19.2 million of these a year: a single-use pipette tip for a robot, holding 300 µL of water or ethanol below a filter. Depths count from the rim; overall length is 59.8.

- Robot stud: mouth Ø6.77; stop shoulder at 5.1; guide bore Ø5.8 from there to 8.0; O-ring groove R0.6, 0.2 deep, centred at 3.0. The stud lands with 5 N.
- Filter: a porous plug Ø5.5 × 4.5, pushed in from the mouth. It must stay put and seal, clear below the guide bore.
- Rack: the tip hangs in a Ø7.0 hole, opened to Ø7.2 at the top, in a deck 1.5 thick. Holes are 9.0 apart. There is 9.4 of room above the deck and 54 below its top face.
- The point must reach the bottom of a well 3.3 wide and 11.5 deep.

Electron-beam sterilised; five years' storage.

I choose medical PP in a grade stabilised against radiation, since plain PP turns brittle after the beam, and more so over years of storage. It is injection moulded in many cavities, so the shape must leave the core by itself. The bore widens all the way to the rim. Only the O-ring groove is undercut, and it strips off by stretching the mouth about 6%.

A steep end cone, Ø1.0 to Ø3.9 in 19.2 mm, measures Ø2.74 at the well's mouth. A shallower cone above it brings the room below the filter to 407 µL. The orifice is Ø0.4, and the cone's wall runs from 0.3 at the point to 0.65.

The filter seat narrows from Ø5.38 to Ø5.30, which squeezes the plug by 0.12 to 0.20, and ends on a 0.15 ledge. The plug's top is 8.7 down.

The collar is Ø8.3, 0.7 clear of its neighbour. It is solid for 6 mm; below that, six ribs 2 mm high rest on the deck at about 1.8 MPa, where a solid ring would make a thick, slow-cooling wall.

The part in CadQuery (millimetres):

```python
"""Tip. Heights count up from the point, at z = 0; the rim is at z = 59.8."""

from math import radians, tan
import cadquery as cq

DRAFT = 0.5  # degrees a side
TIP_L, POINT_D, ORIFICE_D, CONE_D = 59.8, 1.0, 0.4, 6.9
KNEE_Z, KNEE_H, KNEE_D, KNEE_STEP, KNEE_BORE = 19.2, 0.8, 3.9, 0.1, 3.1
COLLAR_D, COLLAR_H = 8.3, 8.0
TIP_RIBS, TIP_RIB_W, TIP_RIB_H = 6, 1.0, 2.0  # the tip hangs by these ribs
MOUTH_D, LEAD_H, LEAD_W = 6.77, 0.6, 0.3  # the bore is at this size at the groove
STOP_DEPTH, GUIDE_D, GUIDE_LEAD = 5.1, 5.8, 0.1  # the stud lands on this shoulder
GROOVE_R, GROOVE_DEEP, GROOVE_ABOVE_STOP, GROOVE_BLEND = 0.6, 0.2, 2.1, 0.4  # the O-ring seals here
FILTER_D = 5.5
FILTER_H = 4.5
FILTER_DEPTH = 8.7
FILTER_PRESS, FILTER_LEDGE = 0.2, 0.15  # the seat tapers down to this press, and ends on a ledge
LEAN = tan(radians(DRAFT))
FILTER_Z = TIP_L - FILTER_DEPTH - FILTER_H


def tip_bore():
    """The room inside a tip, from the orifice to the rim. It widens all the way; only the groove strips off the core."""
    seat, guide, mouth = (FILTER_D - FILTER_PRESS) / 2, GUIDE_D / 2, MOUTH_D / 2
    stop = TIP_L - STOP_DEPTH
    groove = stop + GROOVE_ABOVE_STOP
    groove_corners = cq.selectors.BoxSelector(
        (mouth - GROOVE_DEEP / 2, groove - GROOVE_R, -1), (mouth + GROOVE_DEEP / 2, groove + GROOVE_R, 1))
    section = (
        cq.Sketch()
        .polygon([(0, 0), (ORIFICE_D / 2, 0), (KNEE_BORE / 2, KNEE_Z + KNEE_H),
                  (seat - FILTER_LEDGE, FILTER_Z), (seat, FILTER_Z), (seat + LEAN * FILTER_H, FILTER_Z + FILTER_H),
                  (guide - LEAN * (COLLAR_H - STOP_DEPTH), TIP_L - COLLAR_H), (guide, stop - 2 * GUIDE_LEAD),
                  (guide + GUIDE_LEAD, stop), (mouth - LEAN * GROOVE_ABOVE_STOP, stop),
                  (mouth + LEAN * (TIP_L - LEAD_H - groove), TIP_L - LEAD_H), (mouth + LEAD_W, TIP_L), (0, TIP_L),
                  (0, 0)])
        .push([(mouth + GROOVE_DEEP - GROOVE_R, groove)])
        .circle(GROOVE_R)
        .reset()
        .clean()
        .vertices(groove_corners)
        .fillet(GROOVE_BLEND)
        .reset()
    )
    return cq.Workplane("XZ").placeSketch(section).revolve(360, (0, 0, 0), (0, 1, 0))


band = TIP_L - COLLAR_H + TIP_RIB_H
foot = COLLAR_D / 2 - LEAN * (TIP_L - band)
tip = (
    cq.Workplane("XZ")
    .polyline([(0, 0), (POINT_D / 2, 0), (KNEE_D / 2, KNEE_Z), (KNEE_D / 2 + KNEE_STEP, KNEE_Z + KNEE_H),
               (CONE_D / 2, band), (foot, band), (COLLAR_D / 2, TIP_L), (0, TIP_L)])
    .close()
    .revolve(360, (0, 0, 0), (0, 1, 0))
)

# each bar makes two opposite ribs; the bore clears its middle
rib_round = (
    cq.Workplane("YZ")
    .polyline([(0, band - TIP_RIB_H), (foot - LEAN * TIP_RIB_H, band - TIP_RIB_H), (foot, band), (0, band)])
    .close()
    .revolve(360, (0, 0, 0), (0, 1, 0))
)
rib_low = TIP_RIB_W / 2 - LEAN * TIP_RIB_H
bar = (
    cq.Workplane("YZ", origin=(-COLLAR_D, 0, 0))
    .polyline([(-rib_low, band - TIP_RIB_H), (rib_low, band - TIP_RIB_H), (TIP_RIB_W / 2, band), (-TIP_RIB_W / 2, band)])
    .close()
    .extrude(2 * COLLAR_D)
    .intersect(rib_round)
)
for i in range(TIP_RIBS // 2):
    # clean=False keeps the ribs' outer faces apart from the collar
    tip = tip.union(bar.rotate((0, 0, 0), (0, 0, 1), i * 360 / TIP_RIBS), clean=False)

result = tip.cut(tip_bore(), clean=False)
```
